When a breaker pole opens, the arc has to be pulled off the contacts, split and cooled. Eight of these plates, stacked at 3.1 mm pitch, do that in each pole of our three-pole, 160 A breaker, which must clear 35 kA at 415 V.

Measure from the open end of the stack. The moving arm is 5 mm thick, swings in the mid-plane, and reaches 14.5 mm in when the contacts are closed. Two fibre cheeks, 1.5 mm thick and 25.2 mm long, stand with their inner faces 15.6 mm apart and carry the plates. At each plate they have round 3 mm holes, 4.6 and 15.3 mm in on one side, 9.9 and 20.6 mm in on the other. The sides swap from plate to plate. The chamber walls outside are at least 19.9 mm apart. The plates must not touch each other. We need 4.8 million a year.

The plate has to attract the arc and break it into short ones. Steel attracts it because it is magnetic, so I blank the plate from 1.2 mm DC01. At 3.1 mm pitch that leaves 1.9 mm gaps. Nickel plating keeps off rust; zinc would boil off in the arc at about 900 °C.

The notch is 10 mm wide at its mouth and still gives the arm's end 1 mm on each side. It then narrows and closes 19 mm in, 4.5 mm beyond the arm, so the steel draws the arc on past the contacts.

Two tabs on each side hold the plate. They are 2.7 mm wide, and with 1.2 mm thickness their diagonal is 2.95 mm, which enters a round 3 mm hole. The tabs are offset from side to side, so turning over every other plate suits the swapped holes and one blank serves all 24 places. Their ends are staked to 3.5 mm wide and stand 0.5 mm proud, 19.6 mm over all.

CAD program (FreeCAD, mm):

```python
"""Arc plate."""

import math

import FreeCAD as App
import Part
from FreeCAD import Vector

PLATE_T = 1.2
PLATE_W = 15.6
CHUTE_L = 25.2
CHEEK_T = 1.5
TABS = (4.6, 9.9, 15.3, 20.6)
TAB_W = 2.7
ARC_NOTCH = [(0.8, 19, 0.8), (3.5, 15.5, 2), (4, 3, 2), (5, 0, 0.8)]


def plate(corners, t):
    """An outline with rounded corners, t thick about the XY plane."""
    points = [Vector(x, y, -t / 2) for x, y, r in corners]
    arcs = []
    ends = []  # where the outline enters and leaves each corner
    for i, (x, y, r) in enumerate(corners):
        p = points[i]
        if not r:
            ends.append((p, p))
            continue
        back = (points[i - 1] - p).normalize()
        ahead = (points[(i + 1) % len(points)] - p).normalize()
        half = back.getAngle(ahead) / 2
        reach = r / math.tan(half)
        start, end = p + back * reach, p + ahead * reach
        middle = p + (back + ahead).normalize() * (r / math.sin(half) - r)
        ends.append((start, end))
        arcs.append((i, Part.Arc(start, middle, end).toShape()))

    arcs = dict(arcs)
    edges = []
    for i, (start, end) in enumerate(ends):
        if i in arcs:
            edges.append(arcs[i])
        edges.append(Part.makeLine(end, ends[(i + 1) % len(ends)][0]))
    return Part.Face(Part.Wire(edges)).extrude(Vector(0, 0, t))


def arc_outline(proud, spread):
    """An arc plate whose tabs stand proud of the cheeks; staking spreads their ends.
    Every other plate is turned over, which staggers the holes in the cheeks."""
    x, out = PLATE_W / 2, PLATE_W / 2 + CHEEK_T
    side = [(x, TAB_W / 2), (out, TAB_W / 2), (out, TAB_W / 2 + spread), (out + proud, TAB_W / 2 + spread)]

    def half_outline(tabs):
        half = [*ARC_NOTCH, (x, 0, 0.8)]
        for y in tabs:
            half += [(u, y - v, 0) for u, v in side]
            half += [(u, y + v, 0) for u, v in reversed(side)]
        return half + [(x, CHUTE_L - 0.5, 0.8)]

    left, right = half_outline(TABS[::2]), half_outline(TABS[1::2])
    return right + [(-u, v, r) for u, v, r in reversed(left)]


corners = arc_outline(0.5, 0.4)

result = plate(corners, PLATE_T)
Part.show(result)
```
